- Insulates the copper wire in one slot of a 200 to 220 V motor stator from the steel core.
- Datum: the centre of the slot's round outer end, 38.5 mm from the motor's axis. That end has 3.3 mm radius.
- From it two flat flanks converge toward the axis, each leaning 7.5°, and end 9.9 mm from the datum.
- A wedge 0.5 mm thick and 4 mm wide closes the slot at that inner end.
- The core is 35 mm long, with sharp stamped edges. The wire starts to bend 3 mm beyond each face.
- 104 turns of 0.56 mm wire must go in, so room is precious.
- Dipped in varnish and baked with the winding.
- 24 to a motor: 288,000 a year.

With 288,000 a year and no load but the wire's pressure, this should be a flat blank. Polyester film 0.25 mm thick is cut on a steel-rule die and formed hot round the slot's end. The film takes about 7 mm² of a 70 mm² slot, which leaves the wire its room.

The U follows the slot: a round back and two 9 mm legs along the flanks. The legs stop just short of the wedge, so the wedge slides in without catching them.

The liner is 39 mm long and stands 2 mm out of each end of the core. That keeps the wire off the sharp edges of the stack, where it bends and is most easily cut, and still ends before the bend begins. Nothing fastens the liner; the wire traps it, and the varnish then sets it.

The part in OpenSCAD (millimetres):

```openscad
// Slot liner. Its origin is the middle of the slot's round end.

$fn = 96;

STACK_H = 35;
SLOTS = 24;
SLOT_R = 3.3;
LINER_T = 0.25;
LINER_CUFF = 2;
LINER_LEG = 9;

half = 180 / SLOTS;
end = 90 + half;

// One face of the liner: a leg, the round end, the other leg
function face(r) = concat(
    [[r * cos(end) - LINER_LEG * sin(end), -r * sin(end) - LINER_LEG * cos(end)]],
    [for (i = [0 : $fn]) let (a = end * (2 * i / $fn - 1)) r * [cos(a), sin(a)]],
    [[r * cos(end) - LINER_LEG * sin(end), r * sin(end) + LINER_LEG * cos(end)]]
);

function reversed(points) = [for (i = [len(points) - 1 : -1 : 0]) points[i]];

linear_extrude(height = STACK_H + 2 * LINER_CUFF)
    polygon(concat(face(SLOT_R), reversed(face(SLOT_R - LINER_T))));
```
